We need the socket through which a car's harness plug feeds a door actuator. Datum: the outer face of the housing's rear wall, positive outward.

- Plug: enters a mouth of 14.4 x 12.4 mm, seals on its first 3.5 mm, has a slot for a 1.2 mm key, and latches underneath at 3.3 mm, 5 mm wide. It is pushed with 75 N and pulled with 100 N.
- Two brass blades, 6.3 x 0.8 mm, upright and 8 mm apart, are moulded in; 8.5 mm stands free, with the tips at 6 mm.
- Wall: 3.5 mm thick, with an unsplit bore of 19.3 x 17.3 mm at the seal, narrowing inward.
- Seal: O-ring 18 x 1.5, slipped on from the inner end.
- A fork, 1.5 mm thick with a 14.5 mm gap, rises from below at -4.25 mm and should lock the part in.

Splash water, -40 to +80 °C. Make it for 100,000 a year.

The blades must stay put and insulated, so the socket is moulded round them in glass-filled PBT, which is stiff and takes up little water. The walls are 1.3 mm and the floor 4 mm, cored between the blades.

The O-ring must not be cut on its way in. It is 56.5 mm round inside, so I keep the inner spigot to 56.4 mm. A 20 degree lead-in, 1 mm long with rounded edges, then raises the ring to its band of 17 x 15 mm, with 4% of stretch. There the gap to the bore is 1.15 mm, a squeeze of 23%. The mould parts on the flange, so no flash line crosses the band.

A flange with a 2 mm rim stops the socket against the wall as the plug goes on. A groove 1.8 mm wide takes the fork, which overlaps the spigot by about 0.85 mm a side and holds against the pull. Outside, there is a ramp for the plug's latch, and inside a short key that stops before the sealing mouth.

The model, in CadQuery:

```python
"""Connector insert. Socket for the harness plug, moulded round the terminals; it is pushed into the rear wall up to its flange.

The origin is the middle of the socket's inner end, and z points into the housing: the rear wall's outer face lies at z = -6.5.
"""

import math

import cadquery as cq

WALL, DRAFT, FINE_DRAFT, GAP, PLAY = 2, 1, 0.5, 0.1, 0.2
SLIDE_PLAY = 0.15
LENGTH = 105.5
SOCKET_END = 114
SOCKET_W = 17
SOCKET_H = 15
SOCKET_R = 3
SOCKET_L, SOCKET_WALL, SOCKET_FLOOR, KEY_W, SEAL_L = 15, 1.3, 4, 1.2, 3.5
FLANGE_RIM, FLANGE_T, RAMP_W, RAMP_H, RAMP_L, LATCH_ROOM = 2, 1.3, 5, 1.3, 3, 2
PAD_T = 3.5
LEAD_IN_L, LEAD_IN_ANGLE, LEAD_IN_R = 1, 20, 0.2  # for the O-ring, on the socket and in the bore's mouth, to ISO 3601-2
FORK_T = 1.5
FORK_GRIP = 1.4
TAB_W, TAB_T, TAB_L, TAB_PITCH, TAB_HOLE_D, TAB_HOLE_BACK, TAB_LEAD = 6.3, 0.8, 8.5, 8, 1.65, 4, 1
TAIL_W = 3
TAIL_L = 2
SOCKET_Y, FORK_Y = SOCKET_END - SOCKET_L, LENGTH - PAD_T - FORK_T / 2
FLANGE_Z = SOCKET_Y - LENGTH  # along the socket, from its inner end
LATCH_Z = FLANGE_Z - FLANGE_T - LATCH_ROOM
SPIGOT_L = FORK_Y - SOCKET_Y + FORK_T / 2 + SLIDE_PLAY  # the socket's inner end, with the fork's groove
LEAD_IN_Z = -SPIGOT_L - LEAD_IN_L
TAB_HOLES = [(0, SOCKET_FLOOR + TAB_L - TAB_HOLE_BACK), (0, 0.7 * SOCKET_FLOOR)]


def drafted(outline, start, end, angle=DRAFT):
    """An outline extruded from one height to another, narrowing on its way."""
    return cq.Workplane("XY", origin=(0, 0, start)).placeSketch(outline).extrude(end - start, taper=angle)


def rectangle(width, length, at):
    return cq.Sketch().push([at]).rect(width, length)


def socket_outline(grow=0):
    return cq.Sketch().rect(SOCKET_W + 2 * grow, SOCKET_H + 2 * grow).vertices().fillet(SOCKET_R + grow)


def throat():
    """The socket's section where the fork grips it; it widens upward."""
    bottom, half_top = FORK_GRIP - SOCKET_H / 2, SOCKET_W / 2 - FORK_GRIP
    top, half = bottom + SOCKET_H, half_top - SOCKET_H * math.tan(math.radians(FINE_DRAFT))
    corners = [(-half, bottom), (half, bottom), (half_top, top), (-half_top, top), (-half, bottom)]
    return cq.Sketch().polygon(corners).vertices("<Y").fillet(SOCKET_R - FORK_GRIP)


def terminal_corners():
    """The terminal's outline: the tail that its lead is soldered to, the shoulder in the socket's floor, and the blade."""
    tip, shoulder = SOCKET_FLOOR + TAB_L, SOCKET_FLOOR / 4
    half = [(TAIL_W / 2, -TAIL_L), (TAIL_W / 2, shoulder), (TAB_W / 2, shoulder), (TAB_W / 2, tip - TAB_LEAD), (TAB_W / 2 - TAB_LEAD, tip)]
    return half + [(-x, y) for x, y in half[::-1]]


def make_terminal(x):
    corners = terminal_corners()
    outline = (
        cq.Sketch()
        .polygon(corners + corners[:1])
        .vertices()
        .fillet(TAB_T / 2)
        .reset()
        .push(TAB_HOLES)  # the plug's detent drops into one, and the socket's floor runs through the other
        .circle(TAB_HOLE_D / 2, mode="s")
        .reset()
    )
    plane = cq.Plane(origin=(x, 0, 0), xDir=(0, -1, 0), normal=(1, 0, 0))
    return cq.Workplane(plane).placeSketch(outline).extrude(TAB_T)


def terminals():
    """Both terminals, as they stand in the socket."""
    return [make_terminal((s * TAB_PITCH - TAB_T) / 2) for s in (1, -1)]


under = -SOCKET_H / 2
socket = drafted(socket_outline(), FLANGE_Z, LEAD_IN_Z, FINE_DRAFT).union(
    drafted(socket_outline(), FLANGE_Z, -SOCKET_L, FINE_DRAFT)
)
for length, angle in (LEAD_IN_L, LEAD_IN_ANGLE), (SPIGOT_L, FINE_DRAFT):  # lead-in, and a spigot that the O-ring passes unstretched
    socket = socket.faces(">Z").wires().toPending().extrude(length, taper=angle)
socket = (
    socket.edges()
    .filter(lambda e: any(abs(e.Center().z - z) < GAP for z in (LEAD_IN_Z, 0)))
    .fillet(LEAD_IN_R)
)

flange = cq.Workplane("XY", origin=(0, 0, FLANGE_Z)).placeSketch(socket_outline(FLANGE_RIM)).extrude(-FLANGE_T)
ramp = (  # ramp for the plug's latch
    cq.Workplane("YZ")
    .polyline([(under - RAMP_H, LATCH_Z), (under - RAMP_H, LATCH_Z - RAMP_L / 5), (under + PLAY, LATCH_Z - RAMP_L), (under + PLAY, LATCH_Z)])
    .close()
    .extrude(RAMP_W / 2, both=True)
)
socket = socket.union(flange).union(ramp)

# groove for the fork
fork_plane = cq.Plane(origin=(0, 0, SOCKET_Y - FORK_Y))
grip = cq.Workplane(fork_plane).placeSketch(throat()).extrude(FORK_T / 2 + SLIDE_PLAY, both=True)
groove = (
    cq.Workplane(fork_plane)
    .placeSketch(socket_outline(GAP))
    .extrude(FORK_T / 2 + SLIDE_PLAY, both=True)
    .cut(grip)
)
socket = socket.cut(groove)

socket = socket.cut(drafted(socket_outline(-SOCKET_WALL), -SOCKET_L, -SOCKET_FLOOR, FINE_DRAFT))
key = rectangle(KEY_W, 2 * SOCKET_WALL + 1, (SOCKET_W / 12, -under - 1.5 * SOCKET_WALL))  # the plug goes in one way round
socket = socket.union(drafted(key, -SOCKET_FLOOR, SEAL_L - SOCKET_L, FINE_DRAFT))
socket = socket.cut(drafted(rectangle(TAB_PITCH / 2, SOCKET_H - 3 * WALL, (0, 0)), 0, WALL - SOCKET_FLOOR))  # the floor is cored
for terminal in terminals():
    socket = socket.cut(terminal)
socket = socket.newObject(socket.faces("<Z").val().outerWire().Edges()).chamfer(0.4)

result = socket
```
